The body of a large animatronic figure rocks about a hip axis and is balanced by springs. When a spring is changed, something has to stop the body from sinking. That is this part's job.

Datum: the hip axis at the centre plane.
- Fixed side: the upright right-hand face of a frame tube, 10 mm right of centre. The tube is 80 mm high, centred 150 mm below the axis.
- Moving side: a 40 mm square tube running lengthwise, centred 110 mm to the right, its underside 80 mm below the axis when level.
- A rubber pad, 30 mm across and 10 mm high, takes the contact 500 mm ahead of the axis.
- The body dips 3.2° in use and must not touch. It should rest before 5°.
- Load on the pad: 6 kN, with all springs off and someone pulling the snout.
- 30 a year, galvanised with the frame.

A short cantilever from the frame tube reaches under the moving one. It is 40 × 40 × 2.5 square tube in S235, sawn square at 120 mm, so that its end is flush with the moving tube's outer side.

Centred on the frame tube, its top lies 130 mm below the axis. With the pad on it, 40 mm stay free when the body is level and 12 mm at the full dip. Contact comes at about 4.5°.

The pad sits 100 mm from the weld: 6 kN × 100 mm / 4,110 mm³ = 146 MPa, against 235 for the steel. The flat top gives the pad a full seat, which a round pipe would not. The free end stays open for the zinc, but the weld shuts the other end. Without a vent there, the tube traps air and stays bare inside when dipped with its open end low, and holds zinc when lifted with that end high. So a 12 mm hole goes through both upright side walls, at mid-height and 15 mm from the weld. In one wall alone it could lie below the air or above the zinc, depending on how the frame hangs. At mid-height the two openings cost under 1% of the bending strength, and the highest stress stays at the weld.

The model, in FreeCAD:

```python
"""Body catch. The piece stands along z, from its welded end at z = 0 to its free end; its +x points to the rear and its +y down.
The places in the code count from the floor, 1960 below the hip axis, with +x to the left and +y to the rear."""

import FreeCAD as App
import Part
from FreeCAD import Vector

X, Z = Vector(1, 0, 0), Vector(0, 0, 1)

MOTOR_PLATE = 6
CRANK_Z = 9
CRANK_T = 25
PIN_Z = CRANK_Z + CRANK_T

CHORD_X = 110
TRUSS_IN, TRUSS_OUT = CHORD_X - 20, CHORD_X + 20
OUTRIGGER_X = TRUSS_IN - PIN_Z - MOTOR_PLATE - 30
VENT, VENT_IN = 12, 15  # lets air and zinc through next to the weld: diameter, and distance of its middle from the weld

section = (40, 40, 2.5)
length = OUTRIGGER_X - 30 + TRUSS_OUT


def rounded_bar(w, h, radius):
    bar = Part.makeBox(w, h, length, Vector(-w / 2, -h / 2, 0))
    corners = [e for e in bar.Edges if e.BoundBox.ZLength > length / 2]
    return bar.makeFillet(radius, corners)


w, h, wall = section
piece = rounded_bar(w, h, 2 * wall).cut(rounded_bar(w - 2 * wall, h - 2 * wall, wall))
piece = piece.cut(Part.makeCylinder(VENT / 2, 48, Vector(-w / 2 - 1, 0, VENT_IN), X))

result = piece
Part.show(result)
```
